Each finger of an air gripper turns on one of these, so 2,400 are needed a year. Measure from the middle of the finger.

- The finger's two bushes have bores of 8.04 and bear from 1.3 to 6.5 on each side.
- Each end of the part sits in a steel cup with an 8.0 bore. The cups open at 8.6 and their floors lie at 13.5.
- Each floor has a 5.5 hole at its centre, with room outside for a screw head 8.5 across.
- The cups are fixed in two side plates. This part must hold those plates at their distance and tie them together.
- The finger loads it sideways with up to 4.9 kN and swings about 22°, for millions of grips.
- Greased, but open to damp. It must come apart for service.

Plates that must be both spaced and tied call for a shaft that ends exactly on the cup floors, 27 long, with a screw pulling each floor against it. So each end is tapped M5, 11 deep, and the two tap drills meet in the middle.

That bore weakens the shaft, so the stress is taken at the thread. Half of 4.9 kN acts on a lever of about 7.2 mm, from the middle of the cup's bore to the middle of the bush. That is 17.6 N·m on 42 mm³, or about 420 MPa. Stainless 420, tempered to 32 HRC, yields above 700 and can run bare where plating would wear.

Over millions of grips, fatigue at the thread's root decides. There, 2.5 from the axis, each full load takes the stress from 0 to about 260 MPa, which is 130 either side of a mean of 130. In steel this hard a cut thread's notch factor is about 3.8, which raises the 130 of swing to 494. At 32 HRC the steel breaks at about 1,000 and endures about 500 fully reversed, so 494/500 + 130/1,000 = 1.12. That is over 1: as drawn, the shaft misses millions of grips at 4.9 kN.

The M5 thread must therefore stop 7 deep, at 6.5 from the middle, where the bushes begin to bear; further in, only the plain 4.2 bore is left. The lever to the thread's end is then 4.6 and the bending there 11.3 N·m, so the root sees 84 either side of 84, and 84 × 3.8 / 500 + 84/1,000 = 0.72. The screws become M5 × 10: with 4.3 of floor and plate under the head, they still reach 5.7 into the shaft.

After turning and heat treatment it is ground centreless to 7.98, one diameter from end to end. It slides into the cups and gives the bushes 0.06 of running play. The ends have 0.3 chamfers.

The model, in build123d:

```python
"""Finger shaft."""

from math import radians, tan
from build123d import *

TAP_DRILL = {5: 4.2, 6: 5.0, 8: 6.8}
DRILL_POINT = 140
SINK = 0.3  # countersink at the tapped mouths
EDGE = 0.3  # broken edge
PLATE_GAP = 22
SPACER_SEAT_L = 4
SPACER_FLOOR = 1.5
SHAFT_BORE = 8
SHAFT_D, SHAFT_L = SHAFT_BORE - 0.02, PLATE_GAP + 2 * (SPACER_SEAT_L - SPACER_FLOOR)
SHAFT_THREAD_L = 11


def half_section(points):
    """The half section of a round piece, from (radius, z) corners."""
    with BuildSketch(Plane.XZ) as section:
        Polygon(*points, align=None)
    return section.sketch


def hole(d, depth, sink=0.0, drill=0.0, drill_depth=0.0, point=False):
    """A hole down from z = 0: countersink, full size to depth, then the tap drill and its point."""
    mouth = [(0, 0), (d / 2 + sink, 0), (d / 2, -sink)] if sink else [(0, 0), (d / 2, 0)]
    below = [(drill / 2, -depth), (drill / 2, -drill_depth)] if drill else []
    tip = max(depth, drill_depth) + point * (drill or d) / 2 / tan(radians(DRILL_POINT / 2))
    with BuildPart(mode=Mode.PRIVATE) as cutter:
        revolve(half_section([*mouth, (d / 2, -depth), *below, (0, -tip)]), Axis.Z)
    return cutter.part


def cut(cutter, mouths, outward):
    """Takes the cutter out of the piece being built at each mouth; outward is the face's normal."""
    for mouth in mouths:
        add(Plane(mouth, z_dir=outward).location * cutter, mode=Mode.SUBTRACT)


with BuildPart() as shaft:
    Cylinder(SHAFT_D / 2, SHAFT_L)
    chamfer(shaft.edges().filter_by(GeomType.CIRCLE), EDGE)
    for s in (-1, 1):
        cut(hole(5, SHAFT_THREAD_L, SINK, TAP_DRILL[5], SHAFT_L / 2 + 1), [(0, 0, s * SHAFT_L / 2)], (0, 0, s))

result = shaft.part
```
